- One side wall of a welded, box-shaped headstock, which hangs from a pivot pin on this wall's outer face.
- Datum: the pivot axis. Forward is toward the work.
- Pivot pin: 40 mm pilot, flange 94 across, four M10 screws on a 72 circle at 45 degrees. About 2 kN acts 34 mm outside the wall.
- The box runs from 47 behind to 50 in front of the axis, and 241 above and below it.
- A front plate 25 thick and a floor 12 thick are welded to the inner face.
- A removable back lies on the rear edge, with M8 screws at heights -215, -150, 60 and 215 and an 8 mm dowel at 170. It carries a bearing, so it must return to the same place.
- A sheet lid lies on top, with M5 screws 30 either side of the axis.
- 60 a year.

This wall is threaded from three directions, and that sets its thickness. At 20 mm, the four M10 screws get two diameters of thread from the outer face, and an M8 hole in the rear edge keeps 6 mm of metal on each side. The 2 kN load, 68 N m at the wall, would be content with less.

I mill it from S235 flat bar, 97 × 482 mm, since it must weld cleanly to the front plate and floor. The 40 mm hole goes right through and takes the pivot's pilot, so the screws only clamp.

Welding moves everything that matters here. The pivot's seat, the rear edge and the holes in the edges are therefore made on the finished box. The back's M8 threads are 16 deep, and its dowel hole is reamed together with the back, so that the bearing comes back in line.

The model, in OpenSCAD:

```openscad
// Head side. x runs along the spindle, y up.

$fn = 96;
eps = 0.01;

PITCH = [[5, 0.8], [8, 1.25]];
HEAD_H = 482;
SIDE_T = 20;
BACK_T = 15;
HEAD_FRONT = 50;
HEAD_BACK = -62;
BACK_IN = HEAD_BACK + BACK_T;
BACK_SCREW_Y = [-215, -150, 60, 215];
BACK_DOWEL_Y = 170;
LID_SCREW_Z = [-30, 30];
TRUNNION_PILOT = 40;
TRUNNION_SCREWS_D = 72;

// A hole going up from z = 0.
module drilled(d, depth) {
    translate([0, 0, -eps])
        cylinder(d = d, h = depth + eps);
}

// Blind threads; the core hole runs three pitches deeper.
module tapped(m, depth) {
    pitch = lookup(m, PITCH);
    drilled(m, depth);
    drilled(m - pitch, depth + 3 * pitch);
}

difference() {
    translate([BACK_IN, -HEAD_H / 2, -SIDE_T / 2])
        cube([HEAD_FRONT - BACK_IN, HEAD_H, SIDE_T]);

    cylinder(d = TRUNNION_PILOT, h = SIDE_T + 2 * eps, center = true);

    for (a = [45 : 90 : 315])
        rotate([0, 0, a])
            translate([TRUNNION_SCREWS_D / 2, 0, 0])
                cylinder(d = 10, h = SIDE_T + 2 * eps, center = true);

    for (y = BACK_SCREW_Y)
        translate([BACK_IN, y, 0])
            rotate([0, 90, 0])
                tapped(8, 16);

    translate([BACK_IN, BACK_DOWEL_Y, 0])
        rotate([0, 90, 0])
            drilled(8, 13);

    for (x = LID_SCREW_Z)
        translate([x, HEAD_H / 2, 0])
            rotate([90, 0, 0])
                tapped(5, 10);
}
```
